Each channel of a 96-channel air pipettor has one of these, and all are moved together by a slat. Datum: the slat's upper face with the drive at zero.
- Displace at least 200 µL within 29 mm of upward stroke, in steps no coarser than 0.1 µL. The drive steps 0.01 mm.
- The drive also goes 15 mm below zero.
- Seal: a stationary O-ring, 2.8 x 1.5 mm, centred 33.5 mm below the datum. It must stay sealed over the whole stroke.
- The bore below it is 3.5 mm wide and ends on a nozzle 80.4 mm below the datum.
- Slat: 1.9 mm thick, with keyholes of 3.4 mm leading into slots 2.2 mm wide.
- Above the slat is a groove 3.3 mm wide and 4.05 mm deep. It also holds a 2.5 mm silicone cord, to be squeezed about 18%, which presses the piston down.
- Humid air, 10 to 30 °C.
- Make 19,200 a year.

A 3 mm rod has 7.07 mm² of section. Over 29 mm it displaces 205 µL, and one 0.01 mm step moves 0.07 µL. A 5 mm rod would move 0.2 µL a step; a 2 mm rod would need 64 mm of stroke.

The rod reaches 64.5 mm below the slat's upper face. At full stroke its full diameter still passes 1 mm beyond the O-ring's centre, and at the lowest point its end clears the nozzle by 0.9 mm.

It hangs by a neck 2 mm thick and 2.2 mm long. The 0.2 mm of side play lets the rod centre itself in its ring; the cord takes up the 0.3 mm of end play. The head is 2 mm high, which leaves 2.05 mm for the cord. At the rod's own 3 mm diameter it passes the 3.4 mm keyhole.

The nose narrows to 2.2 mm over 1 mm, to enter the ring without cutting it.

Turned from stainless 316, which doesn't rust in humid air, and ground where the seal runs.

CAD program (FreeCAD, mm):

```python
"""Piston."""

import FreeCAD as App
import Part
from FreeCAD import Vector

PISTON_D, PISTON_L, PISTON_NOSE, NECK_D, NECK_L, PISTON_HEAD = 3, 66.5, (0.4, 1), 2, 2.2, 2


def turned(*profile):
    """Revolves a closed profile of (diameter, z) about z."""
    points = [Vector(d / 2, 0, z) for d, z in profile]
    section = Part.Face(Part.makePolygon(points + points[:1]))
    return section.revolve(Vector(0, 0, 0), Vector(0, 0, 1), 360)


end = PISTON_HEAD - PISTON_L
piston = turned((0, end), (PISTON_D - 2 * PISTON_NOSE[0], end), (PISTON_D, end + PISTON_NOSE[1]), (PISTON_D, -NECK_L), (NECK_D, -NECK_L),
                (NECK_D, 0), (PISTON_D, 0), (PISTON_D, PISTON_HEAD), (0, PISTON_HEAD))

result = piston
Part.show(result)
```
